- Job: closes the battery opening in the underside of a small cart and keeps two AA cells in. Opened by finger, without tools, at under 8 N.
- Datum: centre of the opening, at the box's outer face; z goes into the box.
- Opening: 56 mm along x, 30.5 mm along y, in a 1.5 mm ABS floor.
- At the +y edge, two notches behind the floor, 4.6 mm wide at x = ±14.5, reach y = 17.75.
- At the -y edge, a 13 mm wide cut-out reaches y = -21.75. Its middle 9 mm goes on to y = -24.25 for a fingertip.
- Behind that cut-out, 15 mm of height is free from y = -16.4 outward. Nearer the cells, the wall of their bay crosses it, with its lower edge at z = 1.5.
- Pads in the corners of the opening, also at z = 1.5, stop the door from going further in.
- Cells: lowest point at z = 1.85. They weigh 46 g together.
- Must sit flush outside. It must not be a loose assembly of small pieces.
- Dry rooms; opened every few days. 5,000 a year.

One ABS moulding can be panel, hooks and spring together, so there is nothing small to lose. The panel is 55.7 x 30.2 mm, with 0.15 mm play all round. At 1.4 mm thick it stays 0.45 mm clear of the cells.

Two tabs, 4 mm wide and 2.6 mm long, hook behind the floor at the +y edge. The door then swings shut about them.

The latch is a U spring, 1.2 mm thick and 10.8 mm high. Both legs bend, so it is more flexible than a single leg of that height. Its barbs overlap the floor by 0.7 mm, one at each side of a finger lip. The release force is estimated at about 3.6 N and needs a test.

The barbs and tabs are undercut as seen from inside. Mould steel rises into the latch gap and under the tabs and barbs, so a straight pull is enough. A shallow dimple lies inside, behind the latch.

The model, in CadQuery:

```python
"""Battery door.

The centre of the opening lies at (bay_x, bay_y), not at the origin; z = 0 is the box's outer face, and z goes into the box.
"""

import cadquery as cq

draft = 1
fine_draft = 0.6
wall = 1.5
bay_x, bay_y = -30.2, 2.25
opening_l, opening_w = 56, 30.5
latch_w, latch_near, latch_far = 13, -14, -19.5
finger_w = 9
tab_pitch, tab_w, tab_l, tab_t = 29, 4, 2.6, 1.2
door_t, door_play = 1.4, 0.15
dimple_d, dimple_depth, dimple_y = 2.5, 0.15, -9  # inside the door, behind the latch
latch_t, latch_h, latch_bend_r, latch_catch, latch_ramp = 1.2, 9, 0.6, 0.7, 2.6
ON_BASE = (True, True, False)

latch_mid = (latch_near + latch_far) / 2 + 0.1
latch_foot_in, latch_foot_out = latch_near - 0.3, latch_far + 0.2
catch_z = wall + 0.1
door_edge = bay_y + opening_w / 2 - door_play


def section(x=0):
    """A y-z workplane at x from the middle of the opening."""
    return cq.Workplane("YZ", origin=(bay_x + x, 0, 0))


bow, width = latch_bend_r + latch_t, latch_w - 4 * door_play

# The gap between the two legs of the latch, in the y-z plane.
latch_gap = (
    section()
    .moveTo(latch_mid - latch_bend_r, latch_h)
    .lineTo(latch_foot_out + latch_t, 0)
    .lineTo(latch_foot_in - latch_t, 0)
    .lineTo(latch_mid + latch_bend_r, latch_h)
    .threePointArc((latch_mid, latch_h + latch_bend_r), (latch_mid - latch_bend_r, latch_h))
    .close()
    .extrude(width, both=True)
)

# The latch: a U spring with a barb at each side of a finger lip
barb = (
    section()
    .polyline([
        (latch_far - latch_catch, catch_z),
        (latch_foot_out + 0.7, catch_z),
        (latch_foot_out + 0.7, catch_z + latch_ramp),
        (latch_far - latch_catch, catch_z + 0.4),
    ])
    .close()
    .extrude(width / 2, both=True)
)
latch_sides = (
    cq.Workplane("XY", origin=(bay_x, 0, 0))
    .rect(width, 2 * opening_w)
    .extrude(2 * latch_h, taper=fine_draft)
)
door = (
    section()
    .moveTo(latch_mid - bow, latch_h)
    .lineTo(latch_foot_out, 0)
    .lineTo(bay_y, 0)
    .lineTo(bay_y, door_t)
    .lineTo(latch_foot_in, door_t)
    .lineTo(latch_mid + bow, latch_h)
    .threePointArc((latch_mid, latch_h + bow), (latch_mid - bow, latch_h))
    .close()
    .extrude(width / 2, both=True)
    .union(barb)
    .cut(latch_gap)
    .intersect(latch_sides)
)
door = door.cut(
    cq.Workplane("XY", origin=(bay_x, latch_foot_out - 0.7, door_t))
    .box(finger_w, 2, latch_h, centered=ON_BASE)
)
door = door.union(
    cq.Workplane("XY", origin=(bay_x, latch_foot_out - 0.4, 0))
    .box(finger_w - 4 * door_play, 1.6, tab_t, centered=ON_BASE)
)
door = door.union(
    cq.Workplane("XY", origin=(bay_x, bay_y, 0))
    .box(opening_l - 2 * door_play, opening_w - 2 * door_play, door_t, centered=ON_BASE)
)
door = door.cut(
    cq.Workplane("YX", origin=(bay_x, dimple_y, door_t))
    .circle(dimple_d / 2)
    .extrude(dimple_depth, taper=10 * draft)
)
for x in (-tab_pitch / 2, tab_pitch / 2):
    door = door.union(
        section(x)
        .polyline([
            (door_edge - 2, door_t),
            (door_edge, door_t),
            (door_edge, catch_z),
            (door_edge + tab_l, catch_z),
            (door_edge + tab_l, catch_z + tab_t - 0.4),
            (door_edge + tab_l - 0.6, catch_z + tab_t),
            (door_edge - 1.6, catch_z + tab_t),
        ])
        .close()
        .extrude(tab_w / 2, both=True)
    )

result = door
```
